Last piece on the back of a servo motor: it shuts in the encoder and carries its connector. 6,000 a year, IP65, and machines get knocked, so it shouldn't crack.

z = 0 is the seat on the encoder's base, z rearward, y up. The base is eight-sided, 82 across its level and upright flats and 98 across the four at its corners, with a 73.8 spigot 2.5 high and a 74 × 1.5 O-ring at its root. Four M3 × 16 screws go forward at radius 44.5, at 39° and every 90° on, and need 12 mm of their length beyond the seat. Inside are a 64 board and its plugs and wires, back to z 29. The connector is a box-mount receptacle pointing up at z 14.5: 38 square flange on a 1 mm gasket, M3 on a 29.4 square, 26 mm back, 10 deep with its solder cups. Seven wires run from it to the board. Stay within z 50, and keep the connector's seat below y 70.

A knock-proof closed shell with a side neck suits a pressure die casting in A380, with a slide for the neck.

The barrel is 78.5 outside over a 72.8 room, and both taper so the casting releases. The back wall is 2.5, and the whole is 34 long, which leaves 2.5 behind the wires. The flange follows the base's eight sides and is 8 thick. The screw seats are cut down to 4, so that 12 of the 16 mm screw reaches past the seat.

The neck rises to y 58.5. The receptacle's cups then end at about y 49, above the barrel, and the wires have room to bend. It is 38 to 39 wide to match the flange and overhangs the base in front. The way in is 32 square with its corners cut, which leaves metal for the M3 threads, 7 deep. A window under it leads the wires to the board. Seat, register and the neck's face are milled for the seals.

The part in CadQuery (millimetres):

```python
"""Encoder cover."""

import math
import cadquery as cq

PITCH = {3: 0.5, 4: 0.7, 5: 0.8}
CLEARANCE = {3: 3.4, 4: 4.5, 5: 5.5}
DRILL_POINT = 140
DRAFT = 1.5
RECESS_WIDE = 2.1
RECESS_DEEP = 1.15
COVER_AT = 138
MOTOR_END = 172
OCTAGON_AF, OCTAGON_D = 82, 99
COVER_L = MOTOR_END - COVER_AT
REGISTER_D = 74
REGISTER_DEEP = 2.8
EAR_R = 44.5
EAR_SKEW = 6
EAR_T = 8
EAR_SEAT = 4
EAR_NOTCH = 6.2
BARREL_D, BARREL_EDGE, COVER_WALL, COVER_ROOM_D = 78.5, 2, 2.5, 72.8
NECK_W, NECK_TOP, NECK_CORNER, NECK_TAP = 38, 58.5, 3, 7
NECK_ROOM, NECK_ROOM_ACROSS, NECK_FLOOR, NECK_WINDOW_AT = 32, 35.6, 44, 6
SIGNAL_AT = 152.5
SIGNAL = dict(holes=29.4)  # 1 1/4-18 UNEF, insert 20-29


def polar(radius, angle):
    return radius * math.cos(math.radians(angle)), radius * math.sin(math.radians(angle))


COVER_SCREWS = [polar(EAR_R, 45 - EAR_SKEW + 90 * k) for k in range(4)]


def square(side):
    return [(sx * side / 2, sy * side / 2) for sx in (1, -1) for sy in (1, -1)]


def lean(height, angle):
    return height * math.tan(math.radians(angle))


def turned(profile):
    """A solid of revolution about z from (radius, z) corners."""
    return cq.Workplane("XZ").polyline(profile).close().revolve(360, (0, 0), (0, 1))


def tap_drill(size, depth):
    """Diameter, and depth to the point, of the drill under a blind thread."""
    d = size - PITCH[size]
    return d, depth + 2 * PITCH[size] + d / 2 / math.tan(math.radians(DRILL_POINT / 2))


def tapped_hole(size, depth):
    """A blind thread that runs from z = 0 toward -z."""
    d, point = tap_drill(size, depth)
    shoulder = depth + 2 * PITCH[size]
    return turned([(0, 0), (size / 2, 0), (size / 2, -depth), (d / 2, -depth), (d / 2, -shoulder), (0, -point)])


def octagon_outline(flats, across):
    return (
        cq.Sketch()
        .rect(flats, flats)
        .rect(across, across, angle=45, mode="i")
        .vertices()
        .fillet(2)
    )


def register_bore(d, depth):
    """Corners of a bore for a spigot, with the O-ring's recess at its mouth on z = 0."""
    r = d / 2
    return [(r + RECESS_WIDE, 0), (r + RECESS_WIDE, RECESS_DEEP), (r, RECESS_DEEP), (r, depth)]


def neck_plane(height):
    """Across the cover's neck: x as the cover's, y toward the front."""
    return cq.Plane(origin=(0, height, SIGNAL_AT - COVER_AT), xDir=(1, 0, 0), normal=(0, 1, 0))


def cover_skin(top=NECK_TOP):
    half, parting = NECK_W / 2, SIGNAL_AT - COVER_AT
    widest, clear = half + lean(half + parting, 1), OCTAGON_AF / 2 + 0.6
    plan = (
        cq.Sketch()
        .polygon([
            (half, -half), (widest, parting), (widest - 0.2, half),
            (0.2 - widest, half), (-widest, parting), (-half, -half), (half, -half),
        ])
        .vertices("<Y or >Y")
        .fillet(NECK_CORNER)
    )
    # the neck overhangs the base
    under = (
        cq.Workplane("YZ")
        .polyline([(0, 0), (0, -half), (clear + lean(half, 3), -half), (clear, 0)])
        .close()
        .extrude(NECK_W, both=True)
    )
    neck = cq.Workplane(neck_plane(top)).placeSketch(plan).extrude(BARREL_D / 4 - top).cut(under)

    notch_w = EAR_NOTCH + 2 * lean(EAR_T - EAR_SEAT, 4)
    notches = (
        cq.Workplane("XY", origin=(0, 0, EAR_T))
        .polarArray(EAR_R + EAR_NOTCH, 45 - EAR_SKEW, 360, 4)
        .slot2D(2 * EAR_NOTCH + notch_w, notch_w)
        .extrude(EAR_SEAT - EAR_T, taper=4)
    )
    barrel = (
        cq.Workplane("XY", origin=(0, 0, EAR_T))
        .circle(BARREL_D / 2)
        .extrude(COVER_L - EAR_T, taper=DRAFT)
        .faces(">Z")
        .edges()
        .fillet(BARREL_EDGE)
    )
    return (
        cq.Workplane("XY")
        .placeSketch(octagon_outline(OCTAGON_AF, OCTAGON_D - 1))
        .extrude(EAR_T, taper=DRAFT)
        .cut(notches)
        .union(barrel)
        .union(neck)
    )


def cover_room():
    deep = COVER_L - COVER_WALL
    return (
        cq.Workplane("XY")
        .circle(COVER_ROOM_D / 2)
        .extrude(deep, taper=2)
        .faces(">Z")
        .edges()
        .fillet(1.5)
    )


def neck_way():
    """Room for the receptacle's back, and the window under it for the wires"""
    top, low = NECK_TOP + 1, COVER_ROOM_D / 2 - 6
    floor = (
        cq.Workplane("YZ")
        .polyline([
            (0, -NECK_W), (NECK_FLOOR, -NECK_W), (NECK_FLOOR, NECK_WINDOW_AT),
            (0, NECK_WINDOW_AT + lean(NECK_FLOOR, 3)),
        ])
        .close()
        .extrude(NECK_W, both=True)
    )
    return (
        cq.Workplane(neck_plane(top))
        .placeSketch(octagon_outline(NECK_ROOM, NECK_ROOM_ACROSS))
        .extrude(low - top, taper=2)
        .cut(floor)
    )


screw_holes = cq.Workplane("XY").pushPoints(COVER_SCREWS).circle(CLEARANCE[3] / 2).extrude(EAR_T)

thread = tapped_hole(3, NECK_TAP).val()
signal_holes = (
    cq.Workplane(neck_plane(NECK_TOP))
    .pushPoints(square(SIGNAL["holes"]))
    .eachpoint(lambda loc: thread.moved(loc), True)
)

cover = (
    cover_skin()
    .cut(cover_room())
    .cut(neck_way())
    .cut(turned([(0, 0), *register_bore(REGISTER_D, REGISTER_DEEP), (0, REGISTER_DEEP)]))
    .cut(screw_holes)
    .cut(signal_holes)
)

result = cover
```
